A soft suction cup for lifting sheet hangs from a vacuum pipe. This part is its hard core: it joins the rubber body to the pipe and passes the air. Heights are from its front face, positive toward the sheet.

- Pipe: male 3/8-18 NPT, ASME B1.20.1, entering from the back; tightened to 20 N m, none of it through the rubber.
- Body: moulded round the part; it must stay on for good, with an airtight joint. It covers the front from 28 mm diameter outward, 1.2 mm thick, and ends at -10.4 mm.
- Cleats on the body: rings of 28 to 38 mm and 45 to 56 mm diameter, cut by four 5 mm channels at 90 degrees. They need firm backing.
- The mould must shut on the bare part, front and back.
- The body flexes outside 60 mm diameter; keep this part inside that.
- Room behind: to -24 mm.
- Pull from the body: 750 N along the axis.
- Mass: at most 45 g.
- Indoors, 0 to 50 °C, vacuum to 80 kPa.
- 3,000 a year.

The mass limit picks the metal: the part holds about 12.5 cm³, which is 34 g in aluminium 6061-T6 and 98 g in steel. It is turned from bar, threaded, then milled and drilled, and primed where rubber will cover it.

A 55 mm flange, 4 mm thick, backs the cleats, all but the last 0.5 mm of the outer ring, and stops short of the flexing zone. With all 750 N at its edge, bending is about 49 MPa at the weakest circle, through the holes for the rubber, far below yield.

Eight 4 mm holes on a 33 mm circle let the rubber key through the flange. They lie under the inner cleats, two between each pair of channels.

Behind the body stands a hexagon 7 mm high and 22.2 mm across flats, so a 7/8 inch spanner takes the torque. It leaves 2.1 mm of wall round the 18 mm lead-in at the mouth.

The mould shuts on the collar's rear shoulder and on a 2 mm land round the 24 mm spot face.

CAD program (CadQuery, mm):

```python
"""Insert."""

from math import ceil, cos, radians, tan
import cadquery as cq

COLLAPSED_HEIGHT = 21.6  # whole cup, from this part's back to a sheet pressed on the cleats
SKIN = 1.2  # rubber floor over the insert's face
CLEAT_H = 3.0
INNER_CLEAT = (28.0, 38.0)  # inside and outside diameter; the insert is bare within it
SPOT_D = 24.0  # shallow spot face round the port; the mould closes on the land outside it
SPOT_DEPTH = 0.3  # with a 45 degree edge
FLANGE_D = 55.0  # buried under the floor
FLANGE_T = 4.0
FLANGE_CHAMFER = 0.5
COLLAR_D = 28.0  # the mould closes on its shoulder
COLLAR_R = 0.4  # between collar and flange
HEX_AF = 22.2  # for a 7/8 in spanner
HEX_H = 7.0
HEX_CHAMFER = 30.0
ANCHORS = 8  # holes that key the floor to the rubber behind the flange, two under each inner cleat
ANCHOR_D = 4.0
PITCH = 25.4 / 18
PORT_PITCH_D = 15.93  # at the mouth
TAPER = 1 / 16  # on the diameter
THREAD_ANGLE = 60.0
THREAD_FLAT = 0.1  # at crest and root
THREAD_STEP = 20  # degrees between the groove's sections
MOUTH_D = 18.0  # 45 degree lead-in for the pipe
THROAT_D = 15.5  # 45 degree chamfer on the suction face
FLOOR_Z = SKIN
INSERT_L = COLLAPSED_HEIGHT - FLOOR_Z - CLEAT_H
PAD_Z = HEX_H - INSERT_L
HEX_CORNERS_D = HEX_AF / cos(radians(30))
HEX_DROP = (HEX_CORNERS_D - HEX_AF) / 2 * tan(radians(HEX_CHAMFER))
ANCHOR_R = sum(INNER_CLEAT) / 4
ANCHOR_START = 180 / ANCHORS
FLANK = tan(radians(THREAD_ANGLE / 2))
THREAD_H = (PITCH / 2 - THREAD_FLAT) / FLANK
THREAD_TURNS = ceil(INSERT_L / PITCH) + 1  # runs out past the face


def minor_d(depth):
    """Diameter of the port over the thread's crests, at a depth from the mouth."""
    return PORT_PITCH_D - THREAD_H - TAPER * depth


MOUTH_DEPTH = (MOUTH_D - minor_d(0)) / (2 - TAPER)
THROAT_DEPTH = (THROAT_D - minor_d(INSERT_L - SPOT_DEPTH)) / (2 + TAPER)


def insert_blank():
    """The insert before its thread is cut."""
    # Spot face, tapered bore, stem, collar and flange
    body = (
        cq.Workplane("XZ")
        .moveTo(SPOT_D / 2, 0)
        .lineTo(SPOT_D / 2 - SPOT_DEPTH, -SPOT_DEPTH)
        .lineTo(THROAT_D / 2, -SPOT_DEPTH)
        .lineTo(THROAT_D / 2 - THROAT_DEPTH, -SPOT_DEPTH - THROAT_DEPTH)
        .lineTo(MOUTH_D / 2 - MOUTH_DEPTH, MOUTH_DEPTH - INSERT_L)
        .lineTo(MOUTH_D / 2, -INSERT_L)
        .lineTo(HEX_AF / 2, -INSERT_L)
        .lineTo(HEX_CORNERS_D / 2, HEX_DROP - INSERT_L)
        .lineTo(HEX_CORNERS_D / 2, PAD_Z)
        .lineTo(COLLAR_D / 2, PAD_Z)
        .lineTo(COLLAR_D / 2, -FLANGE_T - COLLAR_R)
        .tangentArcPoint((COLLAR_R, COLLAR_R))
        .lineTo(FLANGE_D / 2 - FLANGE_CHAMFER, -FLANGE_T)
        .lineTo(FLANGE_D / 2, FLANGE_CHAMFER - FLANGE_T)
        .lineTo(FLANGE_D / 2, -FLANGE_CHAMFER)
        .lineTo(FLANGE_D / 2 - FLANGE_CHAMFER, 0)
        .close()
        .revolve(360, (0, 0), (0, 1))
    )
    # Spanner flats
    flats = (
        cq.Workplane("XY", origin=(0, 0, PAD_Z))
        .circle(COLLAR_D / 2)
        .polygon(6, HEX_CORNERS_D)
        .extrude(-HEX_H)
    )
    # Anchor holes
    anchors = (
        cq.Workplane("XY")
        .polarArray(ANCHOR_R, ANCHOR_START, 360, ANCHORS)
        .circle(ANCHOR_D / 2)
        .extrude(-FLANGE_T)
    )
    return body.cut(flats).cut(anchors)


def groove_section(depth, angle):
    """Outline of the thread's groove at a depth from the mouth, turned about the port's axis."""
    root_r, z = minor_d(depth) / 2 + THREAD_H, depth - INSERT_L
    root, opening = THREAD_FLAT / 2, THREAD_FLAT / 2 + groove_h * FLANK
    return cq.Wire.makePolygon(
        [
            cq.Vector(root_r - groove_h, 0, z - opening),
            cq.Vector(root_r, 0, z - root),
            cq.Vector(root_r, 0, z + root),
            cq.Vector(root_r - groove_h, 0, z + opening),
        ],
        close=True,
    ).rotate(cq.Vector(0, 0, 0), cq.Vector(0, 0, 1), angle)


threaded = insert_blank()
lead = PITCH / 2  # the groove starts this far outside the mouth
groove_h = THREAD_H + THREAD_FLAT / 3  # a little past the crests
# 3/8-18 NPT, turn by turn along the taper; it lies open to view in the suction face, so its helix is drawn
for turn in range(THREAD_TURNS):
    sections = [
        groove_section((turn + angle / 360) * PITCH - lead, angle)
        for angle in range(0, 361, THREAD_STEP)
    ]
    threaded = threaded.cut(cq.Workplane(obj=cq.Solid.makeLoft(sections)))

result = threaded
```
